- Closes the back and side of a robot joint motor that works in rain, mud and puddles (IP67) and is never opened again.
- Datum: the back face, on the motor's axis.
- It slides over a housing of 78.45 mm diameter, whose rear face stops it at 17.5 mm and whose mounting face lies at 44 mm. The robot's link bolts there and must not touch this part.
- The housing carries an O-ring at 30 mm (75 × 1, groove root 77) and a sprung 0.8 mm lock wire at 25 mm, which opens to 79.4 mm.
- A 70 mm circuit board lies at 7.3 mm; its sockets reach back to 2.3 mm. Round the cable entry it is cut away beyond 26.3 mm from the axis. The plate that carries it, at 16 to 17.5 mm, follows this part's inside with a gap of 0.2 mm, and its notch round the cable entry clocks the two.
- A 6.5 mm cable leaves radially at 12.5 mm. It needs two 6 × 1.2 O-rings and, 29.8 mm from the axis, a clamp of 16.6 × 5.6 mm with two M2 screws 11 mm apart.
- Outside diameter: 90 mm at most.
- 1,500 a year.

A leak-tight cup with a cable gland suggests one solid piece. It is turned from 6061-T6, milled inside and anodised black. A drawn cup would need a separate gland, and with it another joint to seal.

The outside is 81 mm. The upper bore of 78.5 mm slides over the housing and ends in a shoulder at 17.5 mm; below it the bore is 77 mm, which leaves a 2 mm wall. The mouth opens at 20° over 1.4 mm, so that it presses O-ring and lock wire inwards without cutting the rubber. An inner groove catches the wire. The rim ends at 43.85 mm, 0.15 mm short of the link.

The gland grows inwards as a boss, so nothing stands proud outside. Its 6.7 mm hole has two grooves of 8.4 mm for the O-rings. The boss is cut down to the cable's axis where the clamp sits. The hole's outer edge is countersunk to spare the jacket.

CAD program (build123d, mm):

```python
"""Shell. Its shoulder stops on the housing, and the lock ring springs into its groove. Origin: middle of the back."""

import math
from build123d import *

BODY_D, BODY_L, BACK_CHAMFER = 81, 44, 3
CORE_D = 78.5
CABLE_Z = 12.5
EDGE = 0.2
SEAL_RAMP = 20  # the slope of a lead-in that rubber passes
PITCH = {2: 0.4, 2.5: 0.45, 3: 0.5, 4: 0.7}  # ISO 261 coarse threads
DRILL_POINT = 140
TRACK_D, TRACK_RAMP = 29.9, 0.8  # for the output's shaft seal; no effect on this part
LOCK_D = 79.4
LOCK_GROOVE = 0.9
HOUSING_L = 26.5
SHELL_BORE, SHELL_FLOOR, SHELL_CORNER, SHELL_RAMP = 77, 1.5, 2, 1.4
RIM_DROP = 0.15  # the link bolts on the housing, never on the shell's rim
ENTRY_X, ENTRY_W, ENTRY_BLEND, ENTRY_WALL_X, ENTRY_HOLE, ENTRY_MOUTH = 27, 16.6, 5.2, 33, 6.7, 7.7
CABLE_RING, CABLE_GROOVE, CABLE_RING_X = (6, 1.2), 1.5, (34.75, 37.45)  # bore and cord; squeezed 18 %
CLAMP_W = 5.6
CLAMP_THREAD = 4.5  # M2
Z_LOCK = -19
SHELL_L, SHELL_SEAT, SHELL_LOCK = BODY_L - RIM_DROP, BODY_L - HOUSING_L, BODY_L + Z_LOCK
TRACK_NOSE_D, SHELL_MOUTH_D = (d + 2 * length * math.tan(math.radians(SEAL_RAMP)) for d, length in ((TRACK_D, -TRACK_RAMP), (CORE_D, SHELL_RAMP)))
CLAMP_X, CLAMP_SCREW_Y = ENTRY_X + CLAMP_W / 2, (ENTRY_W - CLAMP_W) / 2
CABLE_GROOVE_D = CABLE_RING[0] + 2 * CABLE_RING[1]


def chamfered(corners):
    """(diameter, z) corners; one with a third number gives the two ends of a chamfer of that size."""
    points = []
    for k, (d, z, *size) in enumerate(corners):
        if not size:
            points.append((d, z))
            continue
        for other in (corners[k - 1], corners[(k + 1) % len(corners)]):
            part = size[0] / math.hypot((other[0] - d) / 2, other[1] - z)
            points.append((d + (other[0] - d) * part, z + (other[1] - z) * part))
    return points


def section(*corners):
    """Half the section of a round piece, to revolve about Z."""
    with BuildSketch(Plane.XZ) as half:
        with BuildLine():
            Polyline([(d / 2, z) for d, z in chamfered(corners)], close=True)
        make_face()
    return half.sketch


def drill_tip(d):
    return d / 2 / math.tan(math.radians(DRILL_POINT / 2))


def tapped_hole(d, depth):
    """A blind thread below z = 0; the tap drill goes three pitches deeper."""
    core, floor = d - PITCH[d], -depth - 3 * PITCH[d]
    with BuildPart() as hole:
        revolve(section((0, 0), (d + 2 * EDGE, 0), (d, -EDGE), (d, -depth), (core, -depth), (core, floor), (0, floor - drill_tip(core))), Axis.Z)
    return hole.part


def shell_room(gap=0.0):
    """The shell's lower bore, less the boss of the cable entry."""
    radius, width = SHELL_BORE / 2 - gap, ENTRY_W + 2 * gap
    with BuildSketch() as room:
        Circle(radius)
        with Locations((ENTRY_X - gap, 0)):
            RectangleRounded(width, width, CLAMP_W / 2 + gap, align=(Align.MIN, Align.CENTER), mode=Mode.SUBTRACT)
        fillet(room.vertices().group_by(Axis.X)[-1], ENTRY_BLEND - gap)
    return room.sketch


with BuildPart() as room:
    with BuildSketch(Plane.XY.offset(SHELL_FLOOR)):
        add(shell_room())
    extrude(amount=SHELL_SEAT - SHELL_FLOOR)
    fillet(room.edges().group_by(Axis.Z)[0], SHELL_CORNER)
with BuildPart() as shell:
    revolve(section(
        (0, 0), (BODY_D, 0, BACK_CHAMFER), (BODY_D, SHELL_L, EDGE), (SHELL_MOUTH_D, SHELL_L), (CORE_D, SHELL_L - SHELL_RAMP),
        (CORE_D, SHELL_SEAT), (0, SHELL_SEAT)), Axis.Z)
    add(room.part, mode=Mode.SUBTRACT)
    with Locations((0, 0, SHELL_LOCK)):
        Cylinder(LOCK_D / 2, LOCK_GROOVE, mode=Mode.SUBTRACT)
    with Locations((ENTRY_WALL_X, 0, CABLE_Z)):  # the clamp's seat
        Box(ENTRY_W, ENTRY_W + ENTRY_BLEND, CABLE_Z, align=(Align.MAX, Align.CENTER, Align.MIN), mode=Mode.SUBTRACT)
    with Locations(Location((0, 0, CABLE_Z), (0, 90, 0))):
        with Locations((0, 0, BODY_D / 2)):  # the mouth is eased, so that no edge meets the jacket
            CounterSinkHole(ENTRY_HOLE / 2, ENTRY_MOUTH / 2, BODY_D / 2, counter_sink_angle=90)
        with Locations([(0, 0, x) for x in CABLE_RING_X]):
            Cylinder(CABLE_GROOVE_D / 2, CABLE_GROOVE, mode=Mode.SUBTRACT)
    with Locations([(CLAMP_X, side * CLAMP_SCREW_Y, CABLE_Z) for side in (-1, 1)]):
        add(tapped_hole(2, CLAMP_THREAD), mode=Mode.SUBTRACT)

result = shell.part
```
